Job: the large gear of a servo's second stage, which has to turn round a fixed post. Heights are from the gear deck. The post is 7 mm across and 4.8 mm high, with a bearing flange on top that ends at 5.0. The gear's pinion runs on that flange: its lower end is a toothed stub from 5.03 to 6.73 mm, 11 teeth, module 0.3, shift +0.4, turned to 3.72 mm over the tips.

The drive comes low down, from a pinion of 13 teeth, module 0.3, shift +0.5, 8.55 mm away, with teeth from 1.23 to 2.73 mm. The ratio is 44:13. Above that pinion, on the same axis, a 6.8 mm gear starts at 2.89 mm, and a large wheel crosses at 7.04 mm. Another wheel lies below, up to 1.23 mm.

Stalled, it passes 0.3 N m. Greased; 3,000 a year.

The drive arrives near the deck and leaves above the post, so the wheel becomes a bell. Its toothed rim has 44 teeth and a 1.2 mm face, from 1.43 to 2.63 mm high, which slips between the wheel below and the gear above.

Over the post the bell is bored to 7.5 mm, 0.25 mm clear all round. Its outside is 9.2 mm: the neighbouring 6.8 mm gear comes within 5.15 mm of this axis, and 4.6 mm of radius leaves 0.55. The 0.85 mm wall is ample for 0.3 N m.

The crown is 1.7 mm thick, as long as the pinion's stub. Its hole is broached to the stub's 11 teeth, with 0.02 mm of press over the tips.

It is turned from 16MnCr5 bar, broached, hobbed and case-hardened for the flanks. The crown is then ground flat.

CAD program (FreeCAD, mm):

```python
"""Second wheel. A bell that hangs over the post; z = 0 is the rim's lower face, 1.43 mm above the gear deck."""

import math
import FreeCAD as App
import Part
from FreeCAD import Vector

EDGE = 0.2  # lead-in at the mouth of the pinion's hole


class Gear:
    def __init__(self, module, teeth, shift, topped=0):
        self.module, self.teeth, self.shift, self.topped = module, teeth, shift, topped


FIRST_PINION, SECOND_WHEEL = Gear(0.3, 13, 0.5, 0.1), Gear(0.3, 44, -0.5)
SECOND_PINION = Gear(0.3, 11, 0.4, 0.1)
THIRD_PINION = Gear(0.5, 11, 0.4, 0.1)
PRESSURE_ANGLE, BACKLASH = 20, 0.015
STUB = {FIRST_PINION: (3.9, 4.4), SECOND_PINION: (3.2, 3.7), THIRD_PINION: (5.1, 5.9)}  # least and largest diameter of the hole
SECOND_FACE = 1.2
BELL_D, BELL_BORE, BELL_DEPTH, BELL_TOP = 9.2, 7.5, 3.6, 1.7


def polar(r, degrees):
    return Vector(r * math.cos(math.radians(degrees)), r * math.sin(math.radians(degrees)), 0)


def tip_d(gear):
    return gear.module * (gear.teeth + 2 + 2 * gear.shift - 2 * gear.topped)


def root_d(gear):
    return gear.module * (gear.teeth - 2.5 + 2 * gear.shift)


def half_tooth(gear, r, backlash):
    """Half the angle that an involute tooth fills at radius r, in degrees."""
    alpha, pitch_r = math.radians(PRESSURE_ANGLE), gear.module * gear.teeth / 2
    thickness = gear.module * (math.pi / 2 + 2 * gear.shift * math.tan(alpha)) - backlash
    roll = math.acos(min(pitch_r * math.cos(alpha) / r, 1))
    return math.degrees(thickness / (2 * pitch_r) + math.tan(alpha) - alpha - math.tan(roll) + roll)


def tangent_arc(start, tangent, end):
    """The arc from start to end that leaves start along the unit vector tangent."""
    length = (end - start).Length
    chord = (end - start) * (1 / length)
    middle = start + (tangent + chord) * (length / (2 + 2 * tangent.dot(chord)))
    return Part.Arc(start, middle, end).toShape()


def toothed(gear, hole=False):
    """A gear's outline with a tooth on +x; or the hole in a wheel that takes this pinion's stub."""
    pitch = 360 / gear.teeth
    inner, outer = (d / 2 for d in (STUB[gear] if hole else (root_d(gear), tip_d(gear))))
    start = inner if hole else inner + 0.4 * gear.module
    flank = [(r, half_tooth(gear, r, 0 if hole else BACKLASH)) for r in (start + (outer - start) * k / 4 for k in range(5))]
    foot = flank[0][1] if hole else pitch / 2 - 0.06 * pitch
    edges = [Part.Arc(*(polar(outer, k * flank[-1][1]) for k in (-1, 0, 1))).toShape(),
             Part.Arc(*(polar(inner, a) for a in (foot, pitch / 2, pitch - foot))).toShape()]
    for side in (-1, 1):
        curve = Part.BSplineCurve()
        curve.interpolate([polar(r, side * a) for r, a in flank])
        edges.append(curve.toShape())
        if not hole:
            edges.append(tangent_arc(polar(inner, side * foot), polar(1, side * (foot - 90)), polar(start, side * flank[0][1])))
    outline = [edge.rotated(Vector(0, 0, 0), Vector(0, 0, 1), k * pitch) for k in range(gear.teeth) for edge in edges]
    return Part.Face(Part.Wire(Part.sortEdges(outline)[0]))


def countersink(d, size):
    """The cone, from z = 0 downward, that gives a hole of that diameter its lead-in."""
    r = d / 2 + size
    return Part.makeCone(0, r, r, Vector(0, 0, -r))


wheel = toothed(SECOND_WHEEL).extrude(Vector(0, 0, SECOND_FACE))
wheel = wheel.fuse(Part.makeCylinder(BELL_D / 2, BELL_DEPTH + BELL_TOP)).removeSplitter()
wheel = wheel.cut(Part.makeCylinder(BELL_BORE / 2, BELL_DEPTH))
wheel = wheel.cut(toothed(SECOND_PINION, hole=True).extrude(Vector(0, 0, BELL_DEPTH + BELL_TOP)))
wheel = wheel.cut(countersink(STUB[SECOND_PINION][0], EDGE).translated(Vector(0, 0, BELL_DEPTH + BELL_TOP)))

result = wheel
Part.show(result)
```
